Each jaw of a bag gripper swings through about 40° on one shaft. Design the shaft.

Measure along it from its middle. Two bronze bushes, bore 25.5 mm and 19 mm long, sit at ±231.6 mm. Inside them, two jaw arms at ±213 and a cylinder lever at +168 are fixed to the shaft for good; all are 12.7 mm mild steel plates with 25.7 mm holes. The air cylinder pushes on the lever with 1,870 N at a 50 mm arm. A stop lever, 12.7 mm thick, sits at +266, outside its bush. It therefore goes on last, and must come off again when the bushes are changed. With the jaw shut it points 40° below level, and it takes up to 87 N m. 400 shafts a year, in dust.

The bushes and plates are all bored for one diameter, so the shaft is plain 25.4 mm bright bar, sawn to 552 mm and running with 0.1 mm of play. It needs no turning.

The cylinder's push bends it with 103 N m between the bushes and twists it with 93 N m: 64 and 29 MPa, or 81 MPa combined. S235 carries that, and it welds readily to the arms and the lever.

The stop lever lies outside the bush, so welding it would trap the bush. A 6 mm pin holds it instead, through a reamed cross hole 10 mm from the end. The hole runs square to the lever: with the jaw shut it rises at 50° to level on the lever's side, so the pin goes straight across the lever's eye and can be driven out again. At 87 N m each side of the pin carries 87 / 0.0254 = 3.4 kN.

The part in FreeCAD (millimetres):

```python
"""Jaw shaft."""

import math
import FreeCAD as App
import Part
from FreeCAD import Vector

PIVOT = (134, -329)
SHAFT_D = 25.4
SHAFT_HALF = 276
STOP_Y = -266
STOP_END = (219, -400)
STOP_SLOPE = math.degrees(math.atan2(STOP_END[1] - PIVOT[1], STOP_END[0] - PIVOT[0]))
STOP_PIN = App.Rotation(Vector(0, 0, 1), STOP_SLOPE).multVec(Vector(0, 1, 0))


def reamed(centre, direction, diameter, through):
    """A cutter for a through hole, 1 mm proud at both ends."""
    return Part.makeCylinder(diameter / 2, through + 2, centre - direction * (through / 2 + 1), direction)


SHAFT_PIN_HOLE = reamed(Vector(0, 0, -STOP_Y), STOP_PIN, 6, SHAFT_D)

shaft = Part.makeCylinder(SHAFT_D / 2, 2 * SHAFT_HALF, Vector(0, 0, -SHAFT_HALF))
shaft = shaft.cut(SHAFT_PIN_HOLE)

result = shaft
Part.show(result)
```
